A microphone's cradle hangs on two elastic cords inside this ring. Z = 0 is mid-height, X points to the stand.

- The cradle reaches 39.6 mm from the axis here and needs at least 8 mm of free swing.
- The cords, 2.5 mm thick when stretched, turn at 0°, 90°, 180° and 270°, at radius 58.9: one at Z 9, pulled up and inward, one at Z -9, pulled down and inward.
- Hinge brackets at 0° and 180° seat on an outside radius of 57.5, 8 mm high. Each has two 2.9 x 13 mm tapping screws at Y ±9.7, driven from inside, heads 5.5 mm; they need 7 mm of bite in the bracket.
- The brackets' forks begin at X ±66.5; a cord must pass between them and this part.
- The stand bracket brings in 1 N m.
- 20,000 a year.

Hooks, screw seats and ring come out of one mould in glass-filled nylon, PA6-GF30, parted at mid-height. The bore of 100 mm leaves the cradle 10.4 mm.

A solid section of 7.5 by 8 mm would sink and warp, so I core it from both faces. That leaves a 2 mm web between an inner wall of 1.3 mm and an outer wall of 3.3 mm, with cross ribs. Round the bracket screws the channel is filled.

Four double hooks, 5.5 mm wide, curl outward over the cords. The pull presses each cord into the hook's roof, and a lip reaching 1 mm past the cord's centre keeps it there. They end at radius 63.5, so 3 mm remains to the forks. The two mould halves can't clear the space between an upper and a lower hook, and the lips, which hang 2.3 mm below the roofs of the grooves, would trap a slide that pulls outward. So each double hook needs a slide that pulls sideways, along the cord; at the brackets, the pins that core the screw holes must draw first.

The screw heads seat at X ±52.2, which gives the screws about 8.5 mm in the bracket. Their pockets are open to the underside, because no mould slide can pull toward the middle of the ring.

The part in CadQuery (millimetres):

```python
"""Outer ring."""

from math import cos, radians, sin, tan
import cadquery as cq

DRAFT = 1
LEAN = tan(radians(DRAFT))
CORD_R = 1.25
GROOVE_R = CORD_R + 0.05
RING_R = 57.5
RING_BORE = 50
RING_H = 8
CHANNEL_IN = 51.3
CHANNEL_OUT = 54.2
RING_HOOK, RING_HOOK_W, RING_HOOK_X, RING_HOOK_R, RING_LIP = (58.9, 9), 5.5, 59, 4.5, 8
POST_FACE = RING_HOOK[0] - GROOVE_R
RING_SCREW_Y = 9.7
RING_SCREW_X = 52.2
RING_SCREW_HEAD = 5.8
PIVOT_X = 76.5


def ring_screw_pocket():  # open to the underside, as no slide can leave the ring inward
    """Pocket of a screw head, with X upward and Z toward the middle of the ring."""
    r = RING_SCREW_HEAD / 2
    x, y = r * sin(radians(DRAFT)), r * cos(radians(DRAFT))
    foot = r / cos(radians(DRAFT)) + RING_H * LEAN
    return (
        cq.Workplane(cq.Plane((RING_SCREW_X, 0, 0), (0, 0, 1), (-1, 0, 0)))
        .moveTo(-RING_H, -foot)
        .lineTo(x, -y)
        .threePointArc((r, 0), (x, y))
        .lineTo(-RING_H, foot)
        .close()
        .extrude(5)
    )


def ring_screw_pin():
    """A drafted core pin, from the post face to the seat of the screw."""
    length = POST_FACE - RING_SCREW_X
    return cq.Workplane(obj=cq.Solid.makeCone(
        1.6, 1.6 - length * tan(radians(0.5)), length, cq.Vector(POST_FACE, 0, 0), cq.Vector(-1, 0, 0)
    ))


(cord_r, cord_z), top, side = RING_HOOK, RING_H / 2, RING_H / 2 * LEAN
inner, outer = RING_HOOK_X - RING_HOOK_R, RING_HOOK_X + RING_HOOK_R
hook = (
    cq.Workplane("XZ")
    .moveTo(POST_FACE, cord_z)
    .lineTo(POST_FACE, 0)
    .lineTo(CHANNEL_OUT + 0.15, 0)
    .lineTo(inner, cord_z)
    .threePointArc((RING_HOOK_X, cord_z + RING_HOOK_R), (outer, cord_z))
    .lineTo(outer, RING_LIP)
    .lineTo(cord_r + GROOVE_R, RING_LIP)
    .lineTo(cord_r + GROOVE_R, cord_z)
    .threePointArc((cord_r, cord_z + GROOVE_R), (POST_FACE, cord_z))
    .close()
    .extrude(RING_HOOK_W, both=True)
    .intersect(cq.Workplane("XY").rect(2 * PIVOT_X, RING_HOOK_W).extrude(20, taper=DRAFT))
)

part = (
    cq.Workplane("XZ")
    .polyline([
        (RING_BORE, 0), (RING_R, 0), (RING_R - side, top), (CHANNEL_OUT, top), (CHANNEL_OUT - side, 1),
        (CHANNEL_IN + side, 1), (CHANNEL_IN, top), (RING_BORE + side, top),
    ])
    .close()
    .revolve(360, (0, 0, 0), (0, 1, 0))
)
ribs = (  # ribs across the channel
    cq.Workplane("XY")
    .polarArray((CHANNEL_IN + CHANNEL_OUT) / 2, 0, 360, 8)
    .rect(CHANNEL_OUT - CHANNEL_IN + 1, 1.4)
    .extrude(top, taper=DRAFT)
)
filling = (  # the channel is filled round the bracket screws
    cq.Workplane("XY")
    .pushPoints([(0, -RING_SCREW_Y), (0, RING_SCREW_Y)])
    .rect(2 * RING_R, RING_SCREW_HEAD + 3)
    .extrude(top, taper=DRAFT)
    .intersect(cq.Workplane("XY").circle(CHANNEL_OUT + 0.5).circle(CHANNEL_IN - 0.5).extrude(top))
)
part = part.union(ribs).union(filling)
for angle in (0, 90, 180, 270):
    part = part.union(hook.rotate((0, 0, 0), (0, 0, 1), angle))
part = part.mirror("XY", union=True)

ring_screw = ring_screw_pocket().union(ring_screw_pin())
for angle in (0, 180):
    for y in (-RING_SCREW_Y, RING_SCREW_Y):
        part = part.cut(ring_screw.translate((0, y, 0)).rotate((0, 0, 0), (0, 0, 1), angle))

result = part
```
